Between a sealed gear motor and the pinion that drives a pool robot's wheel runs a short shaft, in open water. Distances in mm, outward from the chassis side.

- Motor shaft: a 6 mm hexagon from −15.5 to −5.5. The motor's seal housing ends at −15.5.
- The chassis wall has an 18.6 hole.
- Bearing: a plastic bush, pressed into the side plate from outside, from 0.2 to 16, its bore 14.26 at a waist at 8, widening to 14.6 near the ends.
- Pinion: from 17, bore 12.3 with a flat 4.4 from the axis, starting at 18.2. The bore ends at 27, on the shaft's end. An M4 x 16 screw on the axis holds it, its head seated at 35. The pinion's nose ends at 39.5, and the wheel's web at 40 stops it.
- Motor and bearing may be 0.5 out of line. The motor's seal must not feel it.
- 0.75 N m at 110 rpm, 1.5 N m peak.
- The shaft must not creep outward through the bearing.
- Chlorinated and salt water. 60,000 a year.

To spare the seal, the shaft floats. Its socket is 6.3 mm across flats, loose on the 6 mm hexagon, and its 14 mm journal rocks in the bush's waist. From waist to socket is about 18 mm, so 0.5 mm of offset tilts it 1.6 degrees. At the ends of the bush that takes 0.2 mm of the 0.3 mm there. Over the 8.5 mm of hexagon inside the socket it takes 0.24 mm, and there is 0.3 mm. A socket of 6.2 mm would leave only 0.2 mm: with the journal amid the waist it would bind from about 0.4 mm of offset, and then push the motor shaft aside in its seal. At 6.3 mm it binds only from about 0.6 mm.

Stainless 316 suits salt and chlorine. The piece is round, so it is turned from bar. The hexagon is broached 10 mm deep from a 6.4 mm bore, with 2 mm of free bore behind it for the chips.

A 17 mm collar passes the chassis hole and stops 0.3 mm short of the bush, so the shaft cannot creep outward. The 12 mm seat has a milled flat 4.2 mm from the axis for the pinion. Peak torque shears it by about 7 MPa. The M4 thread is 9.5 mm deep and takes 8 mm of screw.

The part in FreeCAD (millimetres):

```python
"""Drive shaft."""

import math
import FreeCAD as App
import Part
from FreeCAD import Vector

Z = Vector(0, 0, 1)
GEAR_IN, GEAR_OUT = 17, 29
JOURNAL = 14
SHAFT_IN, SHAFT_COLLAR, SHAFT_STEP, SHAFT_OUT, COLLAR_D = -14, -0.1, 16.5, 27, 17
DRIVE_HEX, SOCKET_PLAY, SOCKET_PILOT, SOCKET_DEPTH = 6, 0.3, 6.4, 10  # the play lets the shaft tilt 1.6 degrees on the hexagon
PINION_SEAT, PINION_FLAT, END_THREAD = 12, 4.2, 9.5


def polygon(points):
    """A face through the points."""
    return Part.Face(Part.makePolygon(points + points[:1]))


def brick(x0, x1, y0, y1, z0, z1):
    return Part.makeBox(x1 - x0, y1 - y0, z1 - z0, Vector(x0, y0, z0))


def half_section(profile):
    """A sketch through (r, z), to be revolved about z."""
    return polygon([Vector(r, 0, z) for r, z in profile])


def make_drive_shaft():
    """It floats: loose on the motor's hexagon and rocking in its bearing's waist, it takes up 0.5 of offset. Collar and pinion keep it in that bearing, and the wheel's web keeps all three in the side plate."""
    r, seat, collar, bore, floor = JOURNAL / 2, PINION_SEAT / 2, COLLAR_D / 2, SOCKET_PILOT / 2, SHAFT_IN + SOCKET_DEPTH + 2
    shaft = half_section([(bore + 0.8, SHAFT_IN), (collar - 0.5, SHAFT_IN), (collar, SHAFT_IN + 0.5), (collar, SHAFT_COLLAR - 0.3), (collar - 0.3, SHAFT_COLLAR), (r, SHAFT_COLLAR), (r, SHAFT_STEP - 0.5), (r - 0.5, SHAFT_STEP),
                          (seat, SHAFT_STEP), (seat, SHAFT_OUT - 0.5), (seat - 0.5, SHAFT_OUT), (2, SHAFT_OUT), (2, SHAFT_OUT - END_THREAD), (1.65, SHAFT_OUT - END_THREAD), (1.65, SHAFT_OUT - END_THREAD - 3),
                          (0, SHAFT_OUT - END_THREAD - 4), (0, floor + 1.9), (bore, floor), (bore, SHAFT_IN + 0.8)]).revolve(Vector(0, 0, 0), Z, 360)
    socket = polygon([Vector(x, y, SHAFT_IN) for x, y in hexagon(DRIVE_HEX + SOCKET_PLAY)])
    shaft = shaft.cut(socket.extrude(Z * SOCKET_DEPTH))
    shaft = shaft.cut(brick(PINION_FLAT, 8, -8, 8, GEAR_IN + 1, GEAR_OUT))  # flat for the pinion
    return shaft.removeSplitter()


def hexagon(af):
    return [(af / math.sqrt(3) * math.cos(k * math.pi / 3), af / math.sqrt(3) * math.sin(k * math.pi / 3)) for k in range(6)]


result = make_drive_shaft()
Part.show(result)
```
